This end cap mounts a stepping motor on its machine and carries the front bearing. Take the mounting face as datum. In front of it lies a plate with a sharp-edged 73 mm hole and four M5 screws on a 69.6 mm square, and a 9.525 mm shaft passes through. Behind it, the motor's tubular body (80 mm bore, 85 mm outside) ends at 5 mm. A 32 × 10 mm bearing sits from 4.2 to 14.2 mm with a 2 mm spring in front of it, and must slide. Four M4 screws come from the rear on a 36 mm radius, at 45° to the square's sides, and end at 6 mm. A spare 4.5 mm hole in the stator, on the same radius at 180°, can fix the cap's angle. Winding insulation with a 51 mm bore reaches to 14.5 mm. The bearing brings 135 N radially and the spring up to 117 N. The rotor runs only 0.1 mm clear of the stator, so the bearing must lie true to the body's bore. Yearly need: 3,000.

The flange, hub, bosses and ribs suit die casting in A380 at 3,000 a year; the fitting faces are then turned. Draft is 2° outside and 3° in the cores, with 0.5 mm of stock on most turned faces.

The flange is 5 mm thick and 82 mm square, with the 85 mm round of the body blended into its sides. The 80 mm spigot is 9 mm long. Spigot and bearing pocket are turned in one chucking, which holds them true within 0.025 mm. The pocket is 32.000 to 32.016 mm, so the bearing can slide, and its floor lies at 2.2 mm to make room for the spring.

The 73 mm pilot stands 1.6 mm high, with a 0.2 mm undercut at its root so that a sharp-edged plate lies flat. The M4 threads are blind, drilled 11.7 mm deep from the spigot's end, and the screws enter 8 mm. A fifth boss takes a 4 mm dowel that enters the stator's spare hole. The bosses end 0.5 mm short of the winding's insulation.

CAD program (FreeCAD, mm):

```python
"""Front cap: z = 0 on the mounting face, and the motor lies behind it, at negative z."""

import math
import FreeCAD as App
import Part
from FreeCAD import Vector

BODY_D = 85
FLANGE_W, FLANGE_T, FLANGE_R, FLANGE_BLEND = 82, 5, 6, 25
PILOT_D, PILOT_H = 73, 1.6                      # NEMA 34 pilot
PILOT_EDGE, PILOT_UNDERCUT = 0.2, 0.2           # the undercut lets a sharp-edged plate lie on the face
MOUNT_SQUARE, MOUNT_HOLE = 69.6, 5.6            # NEMA 34 holes
SHAFT_HOLE = 11.5
LEAD_IN = 0.5                                   # chamfer on the spigot and the bearing pocket
NOSE_R = 0.4                                    # in turned corners
BOLT_R = 36
BOLTS = 4
BOLT_ANGLE = 45
DOWEL_D = 4
DOWEL_ANGLE = 180
DOWEL_HOLE = 3.98
DOWEL_SET = 8
DOWEL_DEPTH, DOWEL_DRILL, DOWEL_DRILLED = DOWEL_SET + 0.5, DOWEL_D - 0.2, DOWEL_SET + 1
FRONT_BORE = 80
STOCK, DRAFT, CORE_DRAFT, CAST_R = 0.5, 2, 3, 0.8
HUB_D, SEAT_D = 38, 32.01                       # pocket for a 6201 bearing, within 32 H6
RIB_T, RIB_H, BOSS_D = 2.4, 4, 8
FRONT_SPIGOT_L, FRONT_RING_D, FRONT_CEILING, FRONT_HUB_L, FRONT_SEAT = 9, 74, 2.5, 15, 2.2      # the bosses end 0.5 short of the winding's insulation
BOLT_THREAD, BOLT_DRILLED = 10.6, 11.7          # the through screws enter 7 to 9; a bottoming tap leaves 9.2 of full thread
ORIGIN, Z = Vector(0, 0, 0), Vector(0, 0, 1)


def lean(height, degrees=DRAFT):
    return height * math.tan(math.radians(degrees))


def polar(r, degrees, z=0):
    return Vector(r * math.cos(math.radians(degrees)), r * math.sin(math.radians(degrees)), z)


def turned(corners):
    """A solid turned about z from a half section through corners (u, v) or (u, v, radius)."""
    points = [Vector(c[0], 0, c[1]) for c in corners]
    bends = []
    for i, corner in enumerate(corners):
        p = points[i]
        if len(corner) == 3:
            radius = corner[2]
            back = (points[i - 1] - p).normalize()
            ahead = (points[(i + 1) % len(points)] - p).normalize()
            half = back.getAngle(ahead) / 2
            inward = (back + ahead).normalize()
            reach = radius / math.tan(half)
            bends.append((p + back * reach, p + inward * (radius / math.sin(half) - radius), p + ahead * reach))
        else:
            bends.append((p,))
    edges = []
    for i, bend in enumerate(bends):
        edges.append(Part.LineSegment(bends[i - 1][-1], bend[0]).toShape())
        if len(bend) == 3:
            edges.append(Part.Arc(*bend).toShape())
    return Part.Face(Part.Wire(edges)).revolve(ORIGIN, Z, 360)


BOLT_ANGLES = [BOLT_ANGLE + 360 / BOLTS * k for k in range(BOLTS)]
DOWEL_AT = polar(BOLT_R, DOWEL_ANGLE)


def cored_room(ring_d, ring_h, hub_h, bosses, ribs=()):
    """The room for the end turns in a cap, from its floor (z = 0) up, round the hub, the bosses (angle, diameter, height) and the ribs."""
    ring, hub, top = ring_d / 2 - lean(ring_h, CORE_DRAFT), HUB_D / 2, lean(hub_h, CORE_DRAFT)
    # the seam of the outer wall falls inside the dowel's boss
    room = turned([(hub + top, 0), (ring, 0), (ring + top, hub_h), (hub, hub_h)]).rotated(ORIGIN, Z, DOWEL_ANGLE)
    for angle, d, height in bosses:
        boss = Part.makeCone(d / 2 + lean(height, CORE_DRAFT), d / 2, height, Vector(BOLT_R, 0, 0))
        room = room.cut(boss.rotated(ORIGIN, Z, angle))
    foot = RIB_T / 2 + lean(RIB_H, CORE_DRAFT)
    for angle in ribs:
        section = Part.makePolygon([Vector(0, -foot, 0), Vector(0, foot, 0), Vector(0, RIB_T / 2, RIB_H),
                                    Vector(0, -RIB_T / 2, RIB_H), Vector(0, -foot, 0)])
        rib = Part.Face(section).extrude(Vector(ring + 1, 0, 0))
        room = room.cut(rib.rotated(ORIGIN, Z, angle))
    # all edges below the open end, without the seam of the hub
    edges = []
    for e in room.Edges:
        c = e.CenterOfMass
        seam = abs(c.y) < 0.01 and c.z > 0.01
        if c.z < hub_h - 0.01 and not seam:
            edges.append(e)
    return room.makeFillet(CAST_R, edges)


def blind_hole(d, depth, drill, drilled):
    """A tapped or reamed hole from z = 0 up, with the drilled length past it."""
    return Part.makeCylinder(d / 2, depth).fuse(Part.makeCylinder(drill / 2, drilled)).removeSplitter()


def dowel_hole():
    return blind_hole(DOWEL_HOLE, DOWEL_DEPTH, DOWEL_DRILL, DOWEL_DRILLED)


FRONT_TIP = -FLANGE_T - FRONT_SPIGOT_L
FRONT_PARTING = -FLANGE_T - STOCK


def flange_outline(inset, z):
    """A rounded square and a circle, blended where they meet, all drawn in by inset."""
    half, body = FLANGE_W / 2, BODY_D / 2
    blend_at = body + FLANGE_BLEND
    blend_angle = math.degrees(math.acos((half + FLANGE_BLEND) / blend_at))

    def bend(centre, r, start, end):
        return [centre + polar(r, a) for a in (start, (start + end) / 2, end)]

    edges = []
    for turn in (0, 90, 180, 270):
        side = bend(Vector(0, 0, z), body - inset, turn - blend_angle, turn + blend_angle)
        leave = bend(polar(blend_at, turn + blend_angle, z), FLANGE_BLEND + inset, turn + 180 + blend_angle, turn + 180)
        corner = bend(polar((half - FLANGE_R) * math.sqrt(2), turn + 45, z), FLANGE_R - inset, turn, turn + 90)
        meet = bend(polar(blend_at, turn + 90 - blend_angle, z), FLANGE_BLEND + inset, turn + 270, turn + 270 - blend_angle)
        edges += [Part.Arc(*side).toShape(),
                  Part.Arc(*leave).toShape(),
                  Part.LineSegment(leave[2], corner[0]).toShape(),
                  Part.Arc(*corner).toShape(),
                  Part.LineSegment(corner[2], meet[0]).toShape(),
                  Part.Arc(*meet).toShape()]
    return Part.Wire(edges)


def front_casting():
    """As it leaves the die: flange, spigot ring, bearing hub, five bosses and four ribs."""
    spigot, between, seat, deep = FRONT_BORE / 2 + STOCK, HUB_D / 2 + 5, SEAT_D / 2 - STOCK / 2, FRONT_HUB_L - FRONT_CEILING
    bosses = [(a, BOSS_D, deep) for a in (*BOLT_ANGLES, DOWEL_ANGLE)]
    height = FLANGE_T + 2 * STOCK
    flange = Part.makeLoft([flange_outline(0, FRONT_PARTING), flange_outline(lean(height), FRONT_PARTING + height)], True, True)
    body = turned([(0, PILOT_H + STOCK), (PILOT_D / 2 + STOCK, PILOT_H + STOCK), (PILOT_D / 2 + STOCK + lean(PILOT_H, 30), STOCK), (spigot + 1.5, FRONT_PARTING),
                   (spigot + lean(FRONT_SPIGOT_L), FRONT_PARTING, CAST_R), (spigot, FRONT_TIP), (between, FRONT_TIP), (between, -FRONT_HUB_L), (0, -FRONT_HUB_L)])
    casting = flange.fuse(body).removeSplitter()
    casting = casting.cut(turned([(0, -FRONT_HUB_L), (seat, -FRONT_HUB_L), (seat - lean(FRONT_HUB_L - FRONT_SEAT, CORE_DRAFT), -FRONT_SEAT - STOCK, CAST_R),
                                  (0, -FRONT_SEAT - STOCK)]))
    room = cored_room(FRONT_RING_D, -FRONT_TIP - FRONT_CEILING, deep, bosses, BOLT_ANGLES)
    room.Placement = App.Placement(Vector(0, 0, -FRONT_CEILING), App.Rotation(Vector(1, 0, 0), 180)) * room.Placement
    return casting.cut(room)


far, pilot, spigot, seat = FLANGE_W, PILOT_D / 2, FRONT_BORE / 2, SEAT_D / 2
cap = front_casting()
# mounting face, and the pilot with its undercut
cap = cap.cut(turned([(0, PILOT_H), (pilot - PILOT_EDGE, PILOT_H), (pilot, PILOT_H - PILOT_EDGE), (pilot, 2.5 * PILOT_UNDERCUT), (pilot - PILOT_UNDERCUT, 1.5 * PILOT_UNDERCUT),
                      (pilot - PILOT_UNDERCUT, 0, PILOT_UNDERCUT), (far, 0), (far, 5), (0, 5)]))
# back of the flange and spigot
cap = cap.cut(turned([(far, -FLANGE_T), (spigot, -FLANGE_T, NOSE_R), (spigot, FRONT_TIP + LEAD_IN), (spigot - 2 * LEAD_IN, FRONT_TIP - LEAD_IN), (far, FRONT_TIP - LEAD_IN)]))
# bearing pocket and shaft hole
cap = cap.cut(turned([(0, 5), (SHAFT_HOLE / 2, 5), (SHAFT_HOLE / 2, -FRONT_SEAT), (seat, -FRONT_SEAT, NOSE_R), (seat, LEAD_IN - FRONT_HUB_L),
                      (seat + LEAD_IN, -FRONT_HUB_L), (0, -FRONT_HUB_L)]))
for x in (-MOUNT_SQUARE / 2, MOUNT_SQUARE / 2):
    for y in (-MOUNT_SQUARE / 2, MOUNT_SQUARE / 2):
        cap = cap.cut(Part.makeCylinder(MOUNT_HOLE / 2, FLANGE_T + 2, Vector(x, y, -FLANGE_T - 1)))
# blind M4 threads for the through screws, and the dowel's hole
for angle in BOLT_ANGLES:
    cap = cap.cut(blind_hole(4, BOLT_THREAD, 3.3, BOLT_DRILLED).translated(polar(BOLT_R, angle, FRONT_TIP)))
cap = cap.cut(dowel_hole().translated(DOWEL_AT + Vector(0, 0, FRONT_TIP)))

result = cap
Part.show(result)
```
